This earthed shell carries the working parts of a 250 W supply for 1U servers. Datum: lower left corner seen from the rear; x right, y inward, z up, in mm.

- Case 81.5 × 150 × 40.5. A 0.8 cover closes the bottom, and the sides up to z 30; at y 75 a key 9 wide rises from each side to z 34.3. Its M3 screws: z 19.5; left y 28 and 145.2, right y 4.8 and 145.2.
- Rear wall: fan 40 × 40 × 20 centred at (20.9, 20.25), 4.4 holes on a 32 square, the right two for its own 4.8 screws with countersunk 6.1 heads; inlet cut-out 20 × 27.5 at (66, 23.2); host's 6-32 screws at (4.9, 4.25), (4.9, 36.25), (76, 4).
- Top: four 4.2 clinch standoffs, x 7 and 74.5, y 27.5 and 145. A 1.2 host lip lies on it at x 66.5, ending at y 145. Inside, a 0.4 insulating liner runs under the top, its upper face at z 38.9.
- Inner wall: harness bushing, neck 18.8, at (29, 12), entered from below.
- M4 earth screw near the inlet, head 3.1 high.
- Air 2.5 l/s through both walls; no 12 mm finger.
- 200,000 a year.

One piece of 0.8 galvanised steel does it all: at 200,000 a year a progressive die pierces, extrudes and bends it, and a brake raises the end walls.

The 40 fan is taller than the 38.9 between the sheets, so the pan is notched for it. The rear wall has honeycomb cells 6.2 across with 0.8 webs: open to air, shut to a finger. The inner wall has 42 holes of 5 × 5 and a solid band round the bushing's notch, which carries a pull up to the pan.

Extruded collars make the threads 1.6 deep in 0.8 sheet. Those behind the host's left screws are 4.3 across and also locate the fan's 4.4 holes. Since the fan fills the left rear corner, an ear runs past it and steps in 0.9, under the cover, to reach the screw at y 28. The earth tab steps in 3.2 to hide the screw's head. A tongue folded over the pan leaves 1.4 for the host's lip.

CAD program (CadQuery, mm):

```python
"""Chassis."""

from math import copysign, cos, radians, sin, sqrt, tan
import cadquery as cq

WIDTH, LENGTH, HEIGHT = 81.5, 150, 40.5
SHEET, BEND_R, PLAY = 0.8, 0.8, 0.1
KNEE = SHEET + BEND_R  # from an outer face to the start of its bend
INSET = SHEET + PLAY  # from an outer face to what lies just inside it
SEAM, KEY_W, KEY_H = 30, 9, 4.3
EAR_L, EAR_TOP, TOE_Y = 7.5, 37, 3
CASE_SCREW_Y, CASE_SCREW_Z = 4.8, 19.5
SIDE_EAR_Z, SIDE_EAR_W, SIDE_EAR_STEP, SIDE_SCREW_Y, SIDE_EAR_END = 8, 21.5, 21.3, 28, 32  # the fan wall's left ear runs past the fan, and steps in under the cover
CASE_SCREWS = [(WIDTH, CASE_SCREW_Y), (WIDTH, LENGTH - CASE_SCREW_Y), (0, LENGTH - CASE_SCREW_Y), (0, SIDE_SCREW_Y)]
FAN_HEAD = 6.1
SINK_DEPTH = 0.55
M3 = 3
UNC6 = 3.5
COLLAR_H = 0.8
CLEAR_M4 = 4.3
HOOK_X, HOOK_W, HOOK_L, HOOK_GAP, HOOK_WINDOW = 66.5, 8, 10, 1.4, 12.4
EMBOSSES, EMBOSS_H = [(43.5, 81.5, 8, 3.5), (60, 116.5, 4.5, 21.5)], 0.8  # x, y and the sizes of the flat top
VENT, VENT_PITCH, VENT_GRID, VENT_Z = 5, 6, (12, 6), 19.5  # in the harness wall
EXIT_X, EXIT_Z, EXIT_D = 29, 12, 19
FAN = 40
FAN_DEPTH = 20
FAN_PITCH = 32
FAN_X, FAN_Z = INSET + FAN / 2, HEIGHT / 2
NOTCH_X, NOTCH_Y, LIP, LIP_Y, WALL_TOP = 41.3, 22, 2, 1.7, 39.9
GRILLE_D, CELL, WEB = 37, 7, 0.8
FAN_SCREWS = [(FAN_X + FAN_PITCH / 2, FAN_Z + side * FAN_PITCH / 2) for side in (-1, 1)]
HOST_SCREWS = [(x - FAN_PITCH, z) for x, z in FAN_SCREWS] + [(76, 4)]  # Flex ATX rear panel
INLET_X = 66
INLET_Z = 23.2
INLET_CUT = (20, 27.5)
EARTH_Y = 19.3
EARTH_Z = 7
EARTH_W = 9
EARTH_STEP = 3.2
EARTH_END = 23.1
EARTH_SEAT = cq.Plane(origin=(WIDTH - INSET - SHEET - EARTH_STEP, EARTH_Y, EARTH_Z), xDir=(0, 0, -1), normal=(-1, 0, 0))
STANDOFFS = [(WIDTH / 2 + side * 33.75, y) for y in (27.5, 145) for side in (-1, 1)]
STANDOFF_D = 4.2
BUSH_D = 22


def strip(workplane, near, far):
    """The section of a sheet between two edges, whose points are joined by lines and tangent arcs in turn."""
    outline = workplane.moveTo(*far[0])
    for edge in (near, far[::-1]):
        outline = outline.lineTo(*edge[0])
        for k, point in enumerate(edge[1:]):
            outline = outline.tangentArcPoint(point, relative=False) if k % 2 else outline.lineTo(*point)
    return outline.close()


def bent(workplane, points):
    """The section of a bent sheet whose outer face runs clockwise through the points, with square corners."""
    points = [cq.Vector(*p) for p in points]
    legs = [(b - a).normalized() for a, b in zip(points, points[1:])]
    up = cq.Vector(0, 0, 1)
    edges = []
    for depth in (0, SHEET):
        edge = [points[0] + legs[0].cross(up) * depth]
        for corner, before, after in zip(points[1:-1], legs, legs[1:]):
            centre = corner + (after - before) * KNEE
            edge += [centre - after * (KNEE - depth), centre + before * (KNEE - depth)]
        edge.append(points[-1] + legs[-1].cross(up) * depth)
        edges.append([(p.x, p.y) for p in edge])
    return strip(workplane, *edges)


def joggled_tab(plane, width, start, step, angle, end):
    """A tab whose middle runs along the plane's x, and steps aside toward its y."""
    radius = BEND_R + SHEET / 2
    s, c = sin(radians(angle)), cos(radians(angle))
    slant = step - 2 * radius * (1 - c)
    stop = start + 2 * radius * s + slant / tan(radians(angle))
    edges = [
        [
            (0, side),
            (start, side),
            (start + (radius - side) * s, radius - (radius - side) * c),
            (stop - (radius + side) * s, step - radius + (radius + side) * c),
            (stop, step + side),
            (end, step + side),
        ]
        for side in (-SHEET / 2, SHEET / 2)
    ]
    return strip(cq.Workplane(plane), *edges).extrude(width / 2, both=True)


def between(x, y, z):
    """A block between two values on each axis."""
    return cq.Workplane("XY", origin=(x[0], y[0], z[0])).box(x[1] - x[0], y[1] - y[0], z[1] - z[0], centered=False)


def rounded(width, height, radius):
    return cq.Sketch().rect(width, height).vertices().fillet(radius).reset()


def collars(body, planes, thread):
    """Extruded, tapped holes; each plane lies on the outer face and looks inward."""
    for plane in planes:
        body = body.union(cq.Workplane(plane).circle((thread + SHEET) / 2).extrude(SHEET + COLLAR_H))
        body = body.cut(cq.Workplane(plane).circle(thread / 2).extrude(SHEET + COLLAR_H))
    return body


def front(x, z):
    """A plane on the outer face of the rear wall (the fan wall, y = 0), looking inward."""
    return cq.Plane(origin=(x, 0, z), xDir=(1, 0, 0), normal=(0, 1, 0))


def side_wall(x, y, depth=0):
    inward = -1 if x else 1
    return cq.Plane(origin=(x + inward * depth, y, CASE_SCREW_Z), xDir=(0, 1, 0), normal=(inward, 0, 0))


def grille():
    """A honeycomb inside the fan's circle; the cells on its diagonals run on to the rim."""
    places = []
    for level, count in zip(range(-3, 4), (3, 4, 5, 6, 5, 4, 3)):
        cells = [(x, level * sqrt(3) / 2 * CELL) for x in row(count, CELL)]
        places += cells
        if abs(level) in (1, 2):
            places += [(x + copysign(1.5 * sqrt(3), x), y + copysign(1.5, level)) for x, y in (cells[0], cells[-1])]
    return (
        cq.Sketch()
        .push(places)
        .regularPolygon((CELL - WEB) / sqrt(3), 6)
        .reset()
        .circle(GRILLE_D / 2, mode="i")
        .clean()
        .reset()
        .vertices()
        .fillet(SHEET / 2)
        .reset()
    )


def vents():
    """A grid of square holes, left out by the hook and in a band that carries the bushing's pull to the pan."""
    grid = [(WIDTH / 2 + x, VENT_Z + z) for x in row(VENT_GRID[0], VENT_PITCH) for z in row(VENT_GRID[1], VENT_PITCH)]
    by_hook = lambda x, z: abs(x - HOOK_X) < HOOK_W / 2 + VENT and z > HEIGHT - HOOK_WINDOW - VENT / 2
    return [(x, z) for x, z in grid if abs(x - EXIT_X) > (BUSH_D + VENT) / 2 and not by_hook(x, z)]


def row(count, pitch):
    return [(k - (count - 1) / 2) * pitch for k in range(count)]


top, wall_l, wall_r = HEIGHT - KNEE, INSET + KNEE, WIDTH - INSET - KNEE

# pan and skirts
chassis = bent(
    cq.Workplane("XZ"), [(0, SEAM + PLAY), (0, HEIGHT), (WIDTH, HEIGHT), (WIDTH, SEAM + PLAY)]
).extrude(-LENGTH)
for y in (0, LENGTH - KNEE):
    chassis = chassis.cut(between((0, WIDTH), (y, y + KNEE), (top, HEIGHT)))
chassis = chassis.cut(
    cq.Workplane("YZ", origin=(0, LENGTH / 2, SEAM))
    .placeSketch(rounded(KEY_W + 4 * PLAY, 2 * (KEY_H + 2 * PLAY), 2.7))
    .extrude(WIDTH)
)

# end walls
chassis = (
    chassis.union(
        bent(
            cq.Workplane("YZ", origin=(wall_l, 0, 0)), [(0, INSET), (0, HEIGHT), (LENGTH, HEIGHT), (LENGTH, INSET)]
        ).extrude(wall_r - wall_l)
    )
    .cut(between((LIP, NOTCH_X), (0, NOTCH_Y), (top, HEIGHT)))
    .cut(between((0, LIP), (0, LIP_Y), (SEAM, HEIGHT)))
    .union(between((0, NOTCH_X - SHEET), (0, SHEET), (0, WALL_TOP)))
)

# screw ears; the fan wall's right one has a toe that keys into the cover
for points in (
    [(WIDTH - INSET, EAR_L), (WIDTH - INSET, 0), (wall_r - 1, 0)],
    [(INSET, LENGTH - EAR_L), (INSET, LENGTH), (WIDTH - INSET, LENGTH), (WIDTH - INSET, LENGTH - EAR_L)],
):
    ears = bent(cq.Workplane("XY", origin=(0, 0, KNEE + PLAY)), points).extrude(EAR_TOP - KNEE - PLAY)
    chassis = chassis.union(ears)
chassis = chassis.union(between((WIDTH - INSET - SHEET, WIDTH - INSET), (TOE_Y, EAR_L), (0, EAR_TOP)))

# the left ear, which ties the fan wall to the cover, and the tab for the earth screw
ear_z = SIDE_EAR_Z + SIDE_EAR_W / 2
side_ear = bent(
    cq.Workplane("XY", origin=(0, 0, SIDE_EAR_Z)), [(KNEE + 0.2, 0), (0, 0), (0, FAN_DEPTH)]
).extrude(SIDE_EAR_W)
side_tab = joggled_tab(
    cq.Plane(origin=(SHEET / 2, KNEE, ear_z), xDir=(0, 1, 0), normal=(0, 0, -1)),
    SIDE_EAR_W, SIDE_EAR_STEP - KNEE, INSET, 35, SIDE_EAR_END - KNEE,
)
earth_tab = joggled_tab(
    cq.Plane(origin=(WIDTH - INSET - SHEET / 2, TOE_Y, EARTH_Z), xDir=(0, 1, 0), normal=(0, 0, 1)),
    EARTH_W, 5.5, EARTH_STEP, 45, EARTH_END - TOE_Y,
)
chassis = (
    chassis.cut(between((0, KNEE), (0, SHEET), (SIDE_EAR_Z - 1, SEAM + 1)))
    .union(side_ear)
    .union(side_tab)
    .union(earth_tab)
    .cut(cq.Workplane(EARTH_SEAT).circle(CLEAR_M4 / 2).extrude(-SHEET))
)

# a window by the inlet, and the hook, lanced from the harness wall and folded back over the pan
chassis = (
    chassis.cut(between((HOOK_X - 2.4, HOOK_X + 2.4), (0, 4), (top, HEIGHT)))
    .cut(
        cq.Workplane("XZ", origin=(HOOK_X, LENGTH, HEIGHT))
        .placeSketch(rounded(HOOK_W + 2 * SHEET, 2 * HOOK_WINDOW, 4))
        .extrude(KNEE)
    )
    .cut(between((HOOK_X, wall_r), (LENGTH - KNEE, LENGTH), (top - SHEET, HEIGHT)))  # the bend ends at the hook
    .union(between((HOOK_X + HOOK_W / 2 + SHEET, WIDTH - KNEE), (LENGTH - KNEE, LENGTH), (HEIGHT - SHEET, HEIGHT)))  # the pan runs out flat behind the standoff
)
hook_tip, hook_bend = LENGTH - HOOK_L, LENGTH - SHEET - HOOK_GAP / 2
hook_edges = [
    [(hook_tip, low), (hook_bend, low), (hook_bend, high), (hook_tip, high)]
    for low, high in ((HEIGHT - SHEET, HEIGHT + HOOK_GAP + SHEET), (HEIGHT, HEIGHT + HOOK_GAP))
]
hook = (
    strip(cq.Workplane("YZ", origin=(HOOK_X - HOOK_W / 2, 0, 0)), *hook_edges)
    .extrude(HOOK_W)
    .edges("|Z")
    .edges(">Z")
    .fillet(3.2)
)
chassis = chassis.union(hook)

# fan wall
chassis = (
    chassis.cut(cq.Workplane("XZ", origin=(FAN_X, 0, FAN_Z)).placeSketch(grille()).extrude(-SHEET))
    .cut(cq.Workplane("XZ", origin=(INLET_X, 0, INLET_Z)).placeSketch(rounded(*INLET_CUT, 1)).extrude(-SHEET))
    .cut(cq.Workplane("XZ", origin=(INLET_X, 0, 3.3)).circle(1.4).extrude(-SHEET))
)
chassis = collars(chassis, [front(*at) for at in HOST_SCREWS], UNC6)
chassis = (
    chassis.copyWorkplane(cq.Workplane("XZ"))
    .pushPoints(FAN_SCREWS)
    .cskHole(FAN_HEAD - 2 * SINK_DEPTH, FAN_HEAD, 90, SHEET)
)
chassis = collars(chassis, [side_wall(*at, INSET) for at in CASE_SCREWS], M3)

# harness wall
harness_wall = cq.Plane(origin=(0, LENGTH, 0), xDir=(1, 0, 0), normal=(0, -1, 0))
chassis = chassis.cut(
    cq.Workplane(harness_wall).pushPoints(vents()).placeSketch(rounded(VENT, VENT, 0.5)).extrude(SHEET)
).cut(
    cq.Workplane(harness_wall).center(EXIT_X, 0).slot2D(2 * EXIT_Z + EXIT_D, EXIT_D, 90).extrude(SHEET)
)

# embosses that back up the liner, and the standoffs' holes
for x, y, *size in EMBOSSES:
    backing, hollow = [
        cq.Workplane("XY", origin=(x, y, HEIGHT - depth - EMBOSS_H))
        .placeSketch(rounded(*size, 1))
        .extrude(EMBOSS_H, taper=-45)
        for depth in (SHEET, 0)
    ]
    chassis = chassis.union(backing).cut(hollow)
chassis = (
    chassis.copyWorkplane(cq.Workplane("XY", origin=(0, 0, HEIGHT)))
    .pushPoints(STANDOFFS)
    .hole(STANDOFF_D, SHEET)
)

result = chassis
```
